A plastic cover closes the front of a rice feeder and comes off every day for washing. Design the piece that keeps it on, to be worked by a wet hand without tools. Measure from the line between the two pegs.

- The pegs stand 104 mm either side of the middle. Beyond the cover's face each has a neck 7 mm in diameter and 2.2 mm long, then a screw head 9.5 mm across that stays in place.
- The cover is 228 mm wide and reaches 120 mm below the line. Rice pushes its lower part outward.
- Shaft openings must stay clear: 34 mm across at 57 mm either side and 46 mm down, and 9 mm across at 29 mm either side and 107 mm down.
- It must not work loose through vibration.
- Food area, hot water. One per machine, 60 a year.

The fixed heads suggest a plate that drops behind them: gravity keeps it down and a hand lifts it off. I cut it by laser from 2 mm 304 sheet, which leaves 0.2 mm of play on the 2.2 mm necks, bend it once and tumble it smooth.

A bar 224 mm long and 22 mm high spans both pegs. Its slots are 7.2 mm wide and open downward. The strap hangs on the necks at the slots' tops and must rise about 16 mm to clear the screw heads.

Rice pushes below the pegs, so a stem 32 mm wide runs down the middle to 105 mm below the line. It passes between all four shaft openings. Corners of 25 mm radius join it to the bar. How far its foot gives under packed rice remains to be tested.

At the top a lip 54 mm wide stands 14 mm forward, for wet fingers.

The model, in CadQuery:

```python
"""Cover strap. The origin lies on the cover's face, midway between the pegs and 46 mm below their line; z points up, and -y forward, away from the cover."""

import cadquery as cq

UPPER_Z = 943
COVER_HALF = 114
STANDOFF_X, STANDOFF_Z = 104, 989 - UPPER_Z
STANDOFF_NECK = 7
STRAP_T = 2

low, top, stem, foot, lip = STANDOFF_Z - 11, STANDOFF_Z + 11, 16, 884 - UPPER_Z, 27
end = COVER_HALF - 2

strap = (
    cq.Workplane("XZ")
    .polyline([
        (stem, foot), (stem, low), (end, low), (end, top),
        (-end, top), (-end, low), (-stem, low), (-stem, foot),
    ])
    .close()
    .extrude(STRAP_T)
)
strap = strap.edges("|Y and <Z").fillet(3)
strap = strap.edges("|Y and (<X or >X)").fillet(2)
strap = (
    strap.edges("|Y")
    .edges(cq.selectors.BoxSelector((-stem - 1, -STRAP_T - 1, low - 1), (stem + 1, 1, low + 1)))
    .fillet(25)
)

# The lip, bent forward with an inside radius of STRAP_T
bend = top + 1
bent_lip = (
    cq.Workplane("YZ")
    .moveTo(0, top)
    .lineTo(0, bend)
    .tangentArcPoint((-2 * STRAP_T, bend + 2 * STRAP_T), relative=False)
    .lineTo(-16, bend + 2 * STRAP_T)
    .lineTo(-16, bend + STRAP_T)
    .lineTo(-2 * STRAP_T, bend + STRAP_T)
    .tangentArcPoint((-STRAP_T, bend), relative=False)
    .lineTo(-STRAP_T, top)
    .close()
    .extrude(lip, both=True)
)

# Slots for the pegs, open at the lower edge
slot_top, slot_foot = STANDOFF_Z - 0.1, low - 10
slot_width = STANDOFF_NECK + 0.2
slots = (
    cq.Workplane("XZ")
    .pushPoints([(x, (slot_top + slot_foot) / 2) for x in (-STANDOFF_X, STANDOFF_X)])
    .slot2D(slot_top - slot_foot + slot_width, slot_width, 90)
    .extrude(STRAP_T)
)

result = strap.union(bent_lip).cut(slots)
```
